A robot's plastic cap has a hole through which a chimney rises. Staff wipe the cap wet, and lamp electronics stand below, so the joint needs closing.

- Chimney: 124 mm square, corners rounded to 25, with a flute 44 wide and 4 deep down the middle of each face. The flute's sides slope at 45° to a floor 36 wide, and its edges are rounded to 4. Smooth coated metal.
- The hole in the cap follows that shape, 0.8 mm larger all round.
- The seal is bonded to the cap's flat underside.
- The cap is lowered over the standing chimney, and comes off upward for service.
- The chimney may stand some tenths of a millimetre off centre.
- Splashes of disinfectant, no pressure.
- 200 a year.

Because the cap slides over the chimney, the seal has to give sideways and recover. Closed-cell EPDM foam does that, soaks up no liquid and stands disinfectant. It is laser-cut from 5 mm sheet, so the fluted shape needs no die.

The inner edge follows the chimney, flutes included, but is 1.8 mm smaller all round. A plain square hole with the same squeeze would leave gaps 2.2 mm deep at the flutes. The 1.8 mm takes up the chimney's error in position and still presses on every side.

The outer edge is a plain rounded square, 5 mm outside the chimney. That leaves a bonding band of 4.2 mm beyond the cap's hole on the flats, and more behind the flutes. On the flats the foam is 6.8 mm wide when free, so the chimney squeezes it by about a quarter.

The part in CadQuery (millimetres):

```python
"""Chimney seal."""

import cadquery as cq

CHIMNEY_W = 124
CHIMNEY_R = 25
FLUTE_W = 44
FLUTE_DEPTH = 4
CHIMNEY_SEAL = (5, 1.8, 5)


def chimney_block(height, grow=0.0, fluted=True):
    half = CHIMNEY_W / 2 + grow
    block = cq.Workplane("XY").rect(2 * half, 2 * half).extrude(height).edges("|Z").fillet(CHIMNEY_R + grow)
    if fluted:
        mouth = FLUTE_W / 2 - 0.41 * grow
        flute = (
            cq.Workplane("XY")
            .polyline([(half + 1, -mouth - 1), (half + 1, mouth + 1), (half - FLUTE_DEPTH, mouth - FLUTE_DEPTH),
                       (half - FLUTE_DEPTH, FLUTE_DEPTH - mouth)])
            .close()
            .extrude(height)
        )
        for angle in (0, 90, 180, 270):
            block = block.cut(flute.rotate((0, 0, 0), (0, 0, 1), angle))
        for level, radius in ((mouth, 4 + grow), (mouth - FLUTE_DEPTH, 4 - grow)):
            block = (
                block.edges("|Z")
                .filter(lambda e: abs(min(abs(e.Center().x), abs(e.Center().y)) - level) < 0.01)
                .fillet(radius)
            )
    return block


width, squeeze, thickness = CHIMNEY_SEAL
result = chimney_block(thickness, width, fluted=False).cut(chimney_block(thickness, -squeeze))
```
